- Last gear of a floor robot's drive; it turns the wheel axle.
- Datum: robot centre, measured outwards along the axle.
- Axle: 6 mm steel, knurled where the gear sits.
- Driven by a brass pinion: 12 teeth, module 0.5, 20°, profile shift +0.3, teeth from 24 to 29.5 out, centre distance 16.
- Reduction: 4.33 to 1.
- Another wheel, 24.7 across, turns on the pinion's shaft. Its outer face is 24 out, and it must not be touched.
- The floor is 27.5 below the axle.
- Torque: 0.114 N m stalled, 0.023 running, both ways, at 72 rpm. Light grease, some dust.
- Yearly need: 30.

Twelve teeth times 4.33 gives 52. A profile shift of -0.3 balances the pinion's and keeps the centres at 16 mm. The tip diameter is 26.7 mm, so the gear clears the floor by 14 mm.

Acetal runs quietly on brass with little grease. It is turned and hobbed, as 30 a year doesn't pay for a mould. Stall puts 0.114 / 0.013 = 8.8 N on the teeth. Over a 3 mm face at module 0.5 that is roughly 15 MPa at the root, which acetal bears.

The bore is 5.95 mm, a press on the knurl, with a lead-in at the boss end. A boss 9 mm across adds 1 mm of length for grip, 4 mm in all. With the gear's outer face at 29, the boss ends at 25 and stays 1 mm clear of the neighbouring wheel.

The part in CadQuery (millimetres):

```python
"""Output gear. z = 0 is its outer face, 29 out from the robot's centre, and z points inwards, to the boss."""

import math
import cadquery as cq

MODULE, SHIFT, BACKLASH, PRESSURE_ANGLE = 0.5, 0.3, 0.05, 20
OUTPUT_TEETH = 52
GEAR_FACE, GEAR_BOSS_L, GEAR_BOSS_WALL, GEAR_TIGHT = 3, 1, 1.5, 0.05
LEAD_IN = 0.3
AXLE_D = 6


def polar(radius, degrees):
    return radius * math.cos(math.radians(degrees)), radius * math.sin(math.radians(degrees))


def tip_diameter(teeth, shift):
    return MODULE * (teeth + 2 + 2 * shift)


def gear_outline(teeth, shift):
    """Involute teeth, the first on +x."""
    pressure = math.radians(PRESSURE_ANGLE)
    tip, base = tip_diameter(teeth, shift) / 2, MODULE * teeth / 2 * math.cos(pressure)
    root = tip - 2.25 * MODULE

    def half_tooth(radius):
        angle = math.acos(min(base / radius, 1))
        at_pitch = (math.pi / 2 + 2 * shift * math.tan(pressure) - BACKLASH / MODULE) / teeth
        return math.degrees(at_pitch + math.tan(pressure) - pressure - math.tan(angle) + angle)

    radii = (root, (root + tip) / 2, tip)
    pitch = 360 / teeth
    outline = cq.Workplane("XY").moveTo(*polar(root, -half_tooth(root)))
    for k in range(teeth):
        middle = k * pitch
        rising, falling = ([polar(r, middle + way * half_tooth(r)) for r in radii] for way in (-1, 1))
        outline = (
            outline.threePointArc(rising[1], rising[2])
            .threePointArc(polar(tip, middle), falling[2])
            .threePointArc(falling[1], falling[0])
            .threePointArc(polar(root, middle + pitch / 2), polar(root, middle + pitch - half_tooth(root)))
        )
    return outline.close()


teeth = OUTPUT_TEETH
seat = AXLE_D

wheel = (
    gear_outline(teeth, -SHIFT)
    .extrude(GEAR_FACE)
    .faces(">Z")
    .workplane()
    .circle(seat / 2 + GEAR_BOSS_WALL)
    .extrude(GEAR_BOSS_L)
    .faces(">Z")
    .workplane()
    .hole(seat - GEAR_TIGHT)
)

# the bore's lead-in, at its top
result = wheel.faces(">Z").edges(cq.selectors.RadiusNthSelector(0)).chamfer(LEAD_IN)
```
